On the left of a walking toy, this gear turns the middle axle and passes the drive on to the rear. It meshes with two 15-tooth gears of module 0.98 and 20°, one ahead and one behind, both at 11.32 mm centres and from 12.3 to 15.0 mm out from the toy's middle plane, at a ratio of 15:8. The wall ends at 10.0 mm; the 2.0 mm axle has a flat 0.6 mm from its axis from 10.6 mm outward; and the leg's hub, 4.5 mm across, starts at 15.4 mm with a slot 2.0 mm wide and 2.2 mm deep across its end, parallel to the flat, through which the gear should drive it. With the flat facing rearward, one tooth points 12° above rearward. The torque is at most 3.7 mN·m at 59 rpm, a child fits it by hand, and 100,000 are made yearly.

With a 15:8 ratio, the gear has 8 teeth. They run from 11.4 to 15.4 mm and cover both neighbours' faces with room for end play. Their roots are rounded by 0.35 mm.

The leg's hub and the wall already hold the gear lengthwise, so it needs no press fit. The bore is 2.15 mm with a flat and no crush ribs, and the piece slides on easily. A 4.2 mm hub on the inner side stops 0.25 mm short of the wall.

Two dogs on the outer face enter the leg's slot. They are 1.8 mm wide and 1.8 mm high, which leaves 0.2 mm of play sideways and 0.4 mm in depth, so the faces meet before the dogs bottom. They stand on either side of the axle, clear of it. The leg thus takes its drive from the gear directly as well as from the axle's flat.

ABS is enough at 59 rpm. The teeth taper by 0.6° toward the wall so that they leave the mould.

The model, in build123d:

```python
"""Middle pinion."""

import math
from build123d import *

def polar(origin, length, angle):
    return (origin[0] + length * math.cos(math.radians(angle)), origin[1] + length * math.sin(math.radians(angle)))


PRESSURE_ANGLE = 20
COARSE = 0.98
SIDE_TEETH = (15, COARSE, -0.1, 8.35, 6.1, 0.12)
LEG_TEETH = (8, COARSE, 0.1, 4.85, 2.7, 0.12)
NOSES, ROOT_R = {SIDE_TEETH: 0.2, LEG_TEETH: 0.3}, 0.35  # the coarse teeth have round tips of this height, and round roots against cracking
DRAFT = 1.0
LEAST_DRAFT = 0.6
SHAFT_D = 2.0
RUNNING_D = 2.15
FLAT_X, FLAT_Z = 0.6, 10.6  # the flat on each shaft end: from the axis, and where it starts outside the wall
KEY_PLAY, GRIP_L = 0.03, 3.5  # over a hub's flat, and the length of the crush ribs in a hub that is pressed on; this gear has none
CRUSH = 0.1
CRUSH_RIB_W = 0.2
LEAD_IN = 0.3
END_PLAY = 0.25  # at each side
FLANK_Z = 10.0
PINION_Z = (11.4, 15.4)
DOG_W = 1.8
DOG_H = 1.8
HUB_D = 4.6
LEG_TOOTH_TURN = 12


def lean(height, angle=DRAFT):
    """How far a drafted wall moves over a height."""
    return abs(height) * math.tan(math.radians(angle))


def turned(profile, at=(0, 0)):
    """A solid of revolution about a cross axis, from (radius, z) points."""
    with BuildPart() as solid:
        with BuildSketch(Plane.XZ):
            Polygon(*profile, align=None)
        revolve(axis=Axis.Z)
    return solid.part.moved(Location((*at, 0)))


def post(at, d, tip, root, angle=DRAFT):
    """A drafted boss or core pin, d across at its tip."""
    return turned([(0, tip), (d / 2, tip), (d / 2 + lean(root - tip, angle), root), (0, root)], at)


def bore(at, d, start, end, both=False, lead=LEAD_IN):
    """A hole from start to end with a lead-in at its start, or at both ends."""
    way, r = math.copysign(lead, end - start), d / 2
    last = [(r, end - way), (r + lead, end)] if both else [(r, end)]
    return turned([(0, start), (r + lead, start), (r, start + way), *last, (0, end)], at)


def keyed_bore(mouth, floor, start=FLAT_Z + LEAD_IN, grip=GRIP_L, turn=0.0):
    """A hole for a shaft's end. Its flat, from start on and toward the angle turn, clocks the hub; over the last of it two crush ribs on the flat and two opposite grip the shaft, unless grip is 0."""
    out, flat = RUNNING_D / 2 + 0.1, FLAT_X + KEY_PLAY

    def ramp(plane, crest, first):
        with BuildSketch(plane) as profile:
            Polygon((out, first - 2 * (out - crest)), (out, floor), (crest, floor), (crest, first), align=None)
        return profile.sketch

    with BuildPart() as hole:
        add(bore((0, 0), RUNNING_D, mouth, floor))
        extrude(ramp(Plane.XZ.rotated((0, 0, turn)), flat, start + 0.6), amount=out, both=True, mode=Mode.SUBTRACT)
        for side in (-1, 1) if grip else ():
            extrude(ramp(Plane.XZ.rotated((0, 0, turn)).offset(side * 0.55), FLAT_X - CRUSH / 2, floor - grip), amount=CRUSH_RIB_W / 2, both=True, mode=Mode.SUBTRACT)
            arc = math.degrees(CRUSH_RIB_W / (SHAFT_D / 2))
            revolve(ramp(Plane.XZ.rotated((0, 0, turn + side * 135 - arc / 2)), (SHAFT_D - CRUSH) / 2, floor - grip), Axis.Z, arc, mode=Mode.SUBTRACT)
    return hole.part


def half_tooth(teeth, radius, less=0.0):
    """Half the angle of an involute tooth at a radius, in degrees; under the base circle the flank is radial."""
    count, module, shift, _, _, thinning = teeth
    alpha = math.radians(PRESSURE_ANGLE)
    base = count * module / 2 * math.cos(alpha)
    rolled = math.acos(base / max(radius, base))
    at_pitch = (module * (math.pi / 2 + 2 * shift * math.tan(alpha)) - thinning) / (count * module)
    return math.degrees(at_pitch + math.tan(alpha) - alpha - math.tan(rolled) + rolled - less / base)


def gear_outline(teeth, z=0.0, turn=0.0, less=0.0):
    """Involute teeth, one centred on the angle turn; less draws the outline in, for draft."""
    count, module, _, tip, root, _ = teeth
    root, tip = root - less, tip - less
    base = count * module / 2 * math.cos(math.radians(PRESSURE_ANGLE))
    foot = base if base > root + 0.15 else root
    shoulder = tip - NOSES.get(teeth, 0)
    with BuildSketch(Plane.XY.offset(z)) as outline:
        with BuildLine():
            for k in range(count):
                def flank(radius, side, index=k):
                    return polar((0, 0), radius, turn + 360 * index / count + side * half_tooth(teeth, radius, less))
                for side in (-1, 1):
                    ThreePointArc(flank(foot, side), flank((foot + shoulder) / 2, side), flank(shoulder, side))
                    if foot > root:
                        Line(flank(root, side), flank(foot, side))
                ThreePointArc(flank(shoulder, -1), flank(tip, 0), flank(shoulder, 1))
                Line(flank(root, 1), flank(root, -1, k + 1))
        make_face()
        if teeth in NOSES:
            fillet(outline.vertices().filter_by(lambda v: math.hypot(v.X, v.Y) < root + 0.01), ROOT_R)
    return outline.sketch


def drafted_teeth(teeth, full, small, turn=0.0):
    """Teeth that taper from their full size at one z toward another."""
    with BuildPart() as gear:
        loft([gear_outline(teeth, full, turn), gear_outline(teeth, small, turn, lean(full - small, LEAST_DRAFT))], ruled=True)
    return gear.part


with BuildPart() as pinion:
    add(drafted_teeth(LEG_TEETH, PINION_Z[1], PINION_Z[0], LEG_TOOTH_TURN))
    add(post((0, 0), HUB_D - 0.4, FLANK_Z + END_PLAY, PINION_Z[0], 3))
    with BuildSketch(Plane.XY.offset(PINION_Z[1])):  # two dogs, which drive the middle leg
        Circle(HUB_D / 2 - 0.1)
        Rectangle(DOG_W, HUB_D, mode=Mode.INTERSECT)
        Rectangle(HUB_D, RUNNING_D + 0.25, mode=Mode.SUBTRACT)
    extrude(amount=DOG_H)
    add(keyed_bore(FLANK_Z + END_PLAY, PINION_Z[1], grip=0), mode=Mode.SUBTRACT)  # slides along the axle's flat

result = pinion.part
```
